- Job: the upper front cross member of a glue dispensing machine's welded steel cabinet.
- Datum: the cabinet's front left top corner; x to the right, y to the rear, z down.
- Ends: two corner posts, 40 mm square, with inner faces at x = 40 and 1,210.
- Below: a 40 mm square upright centred on x = 531 supports it at z = 30.
- On top, at z = 0: a 40 mm square table foot centred on x = 800 brings 500 N, deck load included.
- Behind, at y = 40: two rail bearers at x = 150 and 670, up to 120 N each. A frame rail at x = 800 and a light cable shelf at x = 735 join there too.
- Underneath: M5 door pivots at x = 66 and 1,184, y = 11. A linear axis hangs from M5 screws at x = 380 and 440, y = 31.
- Indoors; 120 a year.

The load to watch is the table foot at x = 800, between the upright's face at 551 and the post at 1,210. I use S235 rectangular tube, 40 × 30 × 2 mm, sawn to 1,170 mm to fit between the posts. Its 40 mm depth matches them, and its 30 mm height ends on the upright.

With 500 N at the foot and 120 N at x = 670, the bending moment is about 86 N m and the stress about 36 MPa. The sag is about 0.4 mm with free ends.

A 2 mm wall is too thin for a sound M5 thread. The underside therefore gets four 7 mm holes for M5 rivet nuts, two for the doors and two for the axis. They are drilled in a jig before welding, because their places decide how the doors hang. The other neighbours are welded on, so the rest of the tube stays plain.

The model, in CadQuery:

```python
"""Front lintel. The origin is the middle of the tube; x runs to the cabinet's left, y to the rear and z down, so the +z face is the underside."""

import cadquery as cq


def both(offset, middle=0):
    return (middle - offset, middle + offset)


WIDTH = 1250
POST, RAIL_H, TUBE_WALL, TUBE_R = 40, 30, 2, 3
OPEN_W = WIDTH - 2 * POST
RIM_HOLE = 11
PIVOT_IN = 26
TABLE_W = 820
TABLE_X = TABLE_W / 2
SEAT_IN = 31
SEAT_SCREWS = both(30, WIDTH / 2 - TABLE_X)
RIVET_HOLE = 7
PIVOT_NUTS = [(x, RIM_HOLE - POST / 2) for x in both(OPEN_W / 2 - PIVOT_IN)]
FRONT_SEAT_NUTS = [(x, SEAT_IN - POST / 2) for x in SEAT_SCREWS]


def tube(length, width, height):
    outside = cq.Workplane("XY").box(length, width, height).edges("|X").fillet(TUBE_R)
    inside = (
        cq.Workplane("XY")
        .box(length, width - 2 * TUBE_WALL, height - 2 * TUBE_WALL)
        .edges("|X")
        .fillet(TUBE_R - TUBE_WALL)
    )
    return outside.cut(inside)


result = (
    tube(OPEN_W, POST, RAIL_H)
    .copyWorkplane(cq.Workplane("XY", origin=(0, 0, RAIL_H / 2)))
    .pushPoints(PIVOT_NUTS + FRONT_SEAT_NUTS)
    .circle(RIVET_HOLE / 2)
    .cutBlind(-TUBE_WALL)
)
```
